This part stiffens the lower edge of a short upright web at the corner of a rail cart's deck. The web works as a cantilever from the wheel beam.

- Web: 12 mm thick and 250 deep, with a 12 mm deck welded along its top.
- The worst corner load gives 18.7 kN m at the wheel beam.
- Lengthwise it fits between the wheel beam's bottom plate and the side rim's flange, whose edges are 397 mm apart. It is welded to both.
- Stiffeners stand on the web's outer face and reach 96 mm from the web's middle. Their feet should be covered.
- The deck's edge is 100 mm outside the web's middle; nothing may pass it.
- The web's foot is 81 mm above the rail head, and 40 mm must stay free.
- 150 a year, for indoor use.

A cantilever's lower edge is in compression when the corner is loaded, so it needs area and sideways width.

I make it 200 wide and centre it under the web. It then reaches the deck's edge line without passing it, and covers the stiffeners' feet with 4 mm to spare. The length is the 397 between its neighbours.

For the thickness, 18.7 kN m over the 262 mm between the middles of deck and flange is 71 kN. On 200 × 12 that is 30 MPa, far below the yield of S235. The plate is the same 12 mm as web and deck, so it nests on the same sheets. It leaves 69 mm above the rail head.

It is a plain rectangle, laser cut. Nothing here calls for holes or shaped corners.

The model, in build123d:

```python
"""End flange."""

from build123d import *

GAUGE = 1435
RAIL_HEAD = 51
TRACK_X = (GAUGE + RAIL_HEAD) / 2
PLATE = 12
PAD_PITCH, PADS_A_SIDE = 560, 6
PAD_LINES = [(i - (PADS_A_SIDE - 1) / 2) * PAD_PITCH for i in range(PADS_A_SIDE)]
RIM = PAD_LINES[-1]  # the rim's webs stand under the pads' middles
RIM_FLANGE = 200
WELD_LAND = 10
WHEEL_BEAM_W = 300
BEAM_OUTER = TRACK_X + WHEEL_BEAM_W / 2
END_FLANGE_L = RIM - RIM_FLANGE / 2 - BEAM_OUTER - WELD_LAND
UP = (Align.CENTER, Align.CENTER, Align.MIN)

with BuildPart() as flange:
    Box(END_FLANGE_L, RIM_FLANGE, PLATE, align=UP)

result = flange.part
```
